Steering a 2-tonne machine turns this upright shaft, which carries two rear wheels on a 35 mm axle through its foot, 160 mm above the floor; the tyres leave 85 mm between them, and the wheels' hubs 66 mm. Heights from the floor: a gear with 50 mm bore and 14 mm keyway sits from 326 to 380, on a 2 mm guard disc with 55.4 mm bore, and brings 200 N·m (400 peak), two taper roller bearings of 50 mm bore lie between 380 and 536, an M50 × 1.5 nut follows, a seal runs on 35 mm at about 560, and a steering arm's hub with 30 mm bore and 8 mm keyway sits from 840 to 900. On rough ground either wheel may take the whole 12.2 kN, 90 mm off the axis. Sixty a year.

Load jumping from one wheel to the other bends the shaft back and forth by 12.2 × 0.09 = 1.1 kN·m. On 50 mm that is 1.1e6 / 12,270 = 90 MPa, alternating, before the notch at the shoulder is counted. So I turn it from quenched and tempered 42CrMo4 and give that shoulder a 2.5 mm fillet.

The foot is 65 mm thick, which leaves 15 mm of steel on each side of the cross hole for the axle and still passes between the wheels' hubs, with 0.5 mm on each side. From the shoulder at 324 mm upward every diameter gets smaller: 50 for gear and bearings, thread, 35 for the seal, 30 for the arm. Each part therefore goes on from the top. The bearings are pressed on, as their seat is 0.02 mm over their bore, and the nut sets them against the shoulder through the gear and its guard disc. On its way down the seal passes the 35 mm edge at 840 mm, which can cut its lip if left sharp. So I break that edge by 0.5 mm and have the seal fitted over a thin sleeve. The arm's hub, whose bore has a 0.8 mm chamfer, then sits on 2.5 - 0.5 - 0.8 = 1.2 mm of the step.

Two milled keyways take the torque. An M8 thread in the top end holds the arm's hub down.

The part in CadQuery (millimetres):

```python
"""Kingpin."""

import cadquery as cq

END_PLAY = 0.2
REAR_R = 160
REAR_AXLE_D = 35
KING_D, KING_FOOT_D, KING_FOOT, KING_SHOULDER, KING_NECK_D, KING_TIP_D, KING_TIP, KING_TOP = 50, 65, 122, 324, 35, 30, 840, 900
BEARING_CUP = 12
HIGH_BEARING = 521
KING_FILLET = 2.5
KING_SEAT_D = KING_D + 0.02
KING_THREAD = (HIGH_BEARING + BEARING_CUP, 556)
GEAR_KEY, TILLER_KEY = (14, 9, 40, 5.5, 356), (8, 7, 40, 4, 870)  # DIN 6885: width, height, length, depth in the shaft, z

part = (
    cq.Workplane("XY", origin=(0, 0, KING_FOOT))
    .circle(KING_FOOT_D / 2).extrude(KING_SHOULDER - KING_FOOT)
    .faces(">Z").workplane()
    .circle(KING_SEAT_D / 2).extrude(KING_THREAD[0] - KING_SHOULDER)
    .faces("|Z").faces(">Z[-2]").edges(cq.selectors.RadiusNthSelector(0)).fillet(KING_FILLET)
    .faces(">Z").workplane()
    .circle(KING_D / 2).extrude(KING_THREAD[1] - KING_THREAD[0])  # M50x1.5
    .faces(">Z").workplane()
    .circle(KING_NECK_D / 2).extrude(KING_TIP - KING_THREAD[1])
    .faces(">Z").edges().chamfer(0.5)  # the seal passes this edge, over a thin sleeve
    .faces(">Z").workplane()
    .circle((KING_TIP_D - 0.02) / 2).extrude(KING_TOP - 2 * END_PLAY - KING_TIP)
    .faces("<Z or >Z").edges().chamfer(1)
)

# M8 blind thread, with the core hole three pitches deeper
part = part.faces(">Z").workplane().cboreHole(6.8, 8, 22, 22 + 3 * 1.25)

rear_axle = (
    cq.Workplane("XZ", origin=(0, 0, REAR_R))
    .circle(REAR_AXLE_D / 2).extrude(KING_FOOT_D, both=True)
)
part = part.cut(rear_axle)

for (wide, _, long, deep, z), d in ((GEAR_KEY, KING_D), (TILLER_KEY, KING_TIP_D)):
    keyway = (
        cq.Workplane("YZ", origin=(d / 2 - deep, 0, z))
        .slot2D(long, wide, 90).extrude(deep + 1)
    )
    part = part.cut(keyway)

result = part
```
